In a two-stage forklift mast, a ball screw that turns but stays at its height pushes the inner stage up. The push goes from the screw's nut to the chain wheels at the top through one hollow member round the screw. Design that member; we need 150 a year.

Heights count from its lower end.
- Below it is welded a nut flange; on top, at 2,377 mm, a solid head that closes it.
- Three cross-ties, 152 mm high, are welded to its rear at 82, 760 and 1,795 mm. Their faces are flat and lie 30 mm behind the screw's axis.
- Push: 37 kN.
- The screw is 50 mm thick. A round plastic bush on its tip, 52.6 mm across, steadies it by sliding inside over 2,375 mm, with no more than 1 mm of play a side. At the lowest position it stops just under the head. At the highest it has all but left the lower end: it stands in the flange's 55 mm bore, close above the nut, which steadies the screw there, and its bevelled rim leads it back in.
- The stage moves at up to 150 mm/s, and the nut's wipers should not have to pass the air.

The ties want a flat face 30 mm from the axis, so I take a square tube of 60 × 60 × 3 mm. Its 54 mm bore leaves the bush 0.7 mm a side. Its section is 661 mm², so 37 kN gives 56 MPa, low for S355; the ties keep it from buckling.

The bush needs a smooth bore, so the tube is seamless and cold-drawn, sawn to 2,377 mm. Welding the ties may draw the walls in; afterwards a 53.2 mm plug must pass.

In a full stroke the screw displaces 4.7 litres. An 8 mm hole in the rear wall lets it out, at about 6 m/s. It sits 40 mm under the top and 15 mm off the middle. The round bush touches a flat wall only along its middle, so it never runs over the hole. The mean stress in the section there is 58 MPa; at the hole's edge it is about three times the tube's 56 MPa, some 170 MPa, still under half the yield of S355.

CAD program (CadQuery, mm):

```python
"""Column."""

import cadquery as cq

COLUMN = (60, 3)  # seamless and cold-drawn, its bore within 0.3; after welding a plug of 53.2 must pass
COLUMN_Z = (608, 2985)
COLUMN_VENT = (8, 15, 40)  # in its rear wall, beside the guide bush's track: diameter, x, depth under its top
ON = (True, True, False)


w, t = COLUMN
length = COLUMN_Z[1] - COLUMN_Z[0]
bore = cq.Workplane("XY").box(w - 2 * t, w - 2 * t, length, centered=ON).edges("|Z").fillet(t)
column = cq.Workplane("XY").box(w, w, length, centered=ON).edges("|Z").fillet(2 * t).cut(bore)

d, x, depth = COLUMN_VENT
vent = cq.Workplane("XZ", origin=(x, w / 2, length - depth)).circle(d / 2).extrude(t)
column = column.cut(vent)  # the air that the screw displaces passes here, and spares the nut's wipers

result = column
```
